Behind a benchtop robot the work table runs out past the base, so the clear guard there must stand off and still let no finger in. Design its main pane; 200 a year.

Datum: the base's rear edge at deck height, on the centre line; y back, z up. A cross beam's rear face is at y -55, from z 383 to 483. The base's rear panel ends at y 1.5, z 0, with air vents below it that must stay free. The columns leave 560 between them; a 3 mm end plate will be cemented on each end of the pane and carries the fixings.

The table's fixture reaches y 56, and a stop under it y 76.3 at z 31 to 59. The tool stays ahead of y -100. A 3 mm sensor lead runs upright at x -268, y -48. Gaps may be 4 mm at most, apart from the lead's passage. A hand may push with 100 N.

The stop reaches 76 mm past the base while the beam stands 55 mm ahead of its edge, so no flat sheet can join them. One sheet of 3 mm acrylic is laser cut and bent hot three times over a form: a lip, a floor, an upright back and a top leaning forward at 25 degrees.

The floor lies 2 mm above deck level, over the vents. The back's inner face is at y 87, which leaves 10.7 mm to the stop. The top edge ends about 2.3 mm from the beam. The pane is 554 mm wide to take both end plates.

The leaning face is the largest, about 331 mm high. Its top edge is free, but meets the beam after about 2.5 mm. From there the face bows as a plate held on its edges, some 24 mm under 100 N (0.016 x 100 x 331² / 7,400), and nothing moves that close behind it.

A plain floor fails. Its front edge is held only at the ends, and 100 N from below lifts its middle some 18 mm even if the bend doesn't yield (0.168 x 100 x 88² / 7,400). About 11 N already opens the 2 mm gap past 4 mm, and fingers get in under the moving stop. So the front edge is bent down into a lip, which hangs 2 mm behind the base's rear panel and reaches 22 mm below the panel's top. It ends 3 mm above the vents. Floor and lip make an angle of about 10,000 mm⁴, which 100 N lifts some 12 mm between the end plates, even with no help from the back (100 x 554³ / (48 x 3,000 x 10,000)). The lip then still covers 10 mm of the panel and tips toward it, so the gap doesn't grow. The price is that the guard must come off before the rear panel can.

A notch 6 mm wide and 22 mm deep in the top edge is open the way the pane slides in, so the lead can stay connected. The pane is annealed before cementing, because solvent crazes stressed acrylic.

CAD program (CadQuery, mm):

```python
"""Rear pane."""

import math
import cadquery as cq

RIGHT = (1, 0, 0)
BASE_W, BASE_D = 560, 568
FOOT_H = 25
PLATE_T = 10
PLATE_Z = FOOT_H + PLATE_T
MEMBER_H = 100
DECK_Z = PLATE_Z + MEMBER_H
PANE_T = 3
PANEL_T = 1.52  # the base's rear panel
BEAM_Y = 443
BEAM_BOX = 70
REAR_PANE_Y, REAR_PANE_TOP, REAR_PANE_LEAN, REAR_PANE_R = 658, 530, 25, 6
REAR_PANE_GAP = 2  # to base and beam
REAR_PANE_W, REAR_PANE_FRONT = BASE_W - 2 * PANE_T, BEAM_Y + BEAM_BOX + REAR_PANE_GAP
REAR_PANE_KNEE = REAR_PANE_TOP - (REAR_PANE_Y - REAR_PANE_FRONT - PANE_T) / math.tan(math.radians(REAR_PANE_LEAN))
REAR_PANE_LIP = 22  # how far the lip reaches below deck level
REAR_PANE_NOTCH_X, REAR_PANE_NOTCH_W, REAR_PANE_NOTCH_DEEP = -268, 6, 22  # for the door sensor's lead


def polar(radius, degrees):
    return radius * math.cos(math.radians(degrees)), radius * math.sin(math.radians(degrees))


def make_rear_pane():
    """Floor, back and leaning top of the rear guard. The floor's lip hangs behind the base's rear panel, so that no gap opens when the floor is pushed up. Origin: on the bench, under the middle of the base's front edge."""
    floor_z = DECK_Z + REAR_PANE_GAP
    lip_y = BASE_D + PANEL_T + REAR_PANE_GAP
    lip_z = DECK_Z - REAR_PANE_LIP
    top_y = REAR_PANE_FRONT + PANE_T
    top_dy, top_dz = polar(PANE_T, REAR_PANE_LEAN)
    inner_knee = REAR_PANE_KNEE - PANE_T * math.tan(math.radians(REAR_PANE_LEAN / 2))

    # bends: y, z, radius
    lip_outer = (lip_y, floor_z + PANE_T, REAR_PANE_R + PANE_T)
    lip_inner = (lip_y + PANE_T, floor_z, REAR_PANE_R)
    back_outer = (REAR_PANE_Y, floor_z, REAR_PANE_R + PANE_T)
    back_inner = (REAR_PANE_Y - PANE_T, floor_z + PANE_T, REAR_PANE_R)
    knee_outer = (REAR_PANE_Y, REAR_PANE_KNEE, REAR_PANE_R + PANE_T)
    knee_inner = (REAR_PANE_Y - PANE_T, inner_knee, REAR_PANE_R)

    pane = (
        cq.Workplane("YZ")
        .polyline([
            (lip_y, lip_z),
            lip_outer[:2],
            back_inner[:2],
            knee_inner[:2],
            (top_y - top_dy, REAR_PANE_TOP - top_dz),
            (top_y, REAR_PANE_TOP),
            knee_outer[:2],
            back_outer[:2],
            lip_inner[:2],
            (lip_y + PANE_T, lip_z),
        ])
        .close()
        .extrude(REAR_PANE_W / 2, both=True)
    )
    for y, z, radius in (lip_outer, lip_inner, back_outer, back_inner, knee_outer, knee_inner):
        pane = pane.edges("|X").edges(cq.selectors.NearestToPointSelector((0, y, z))).fillet(radius)

    notch = (
        cq.Workplane(cq.Plane((REAR_PANE_NOTCH_X, top_y, REAR_PANE_TOP), RIGHT, (0, *polar(1, REAR_PANE_LEAN))))
        .slot2D(2 * REAR_PANE_NOTCH_DEEP, REAR_PANE_NOTCH_W, 90)
        .extrude(2 * PANE_T, both=True)
    )
    return pane.cut(notch)


result = make_rear_pane()
```
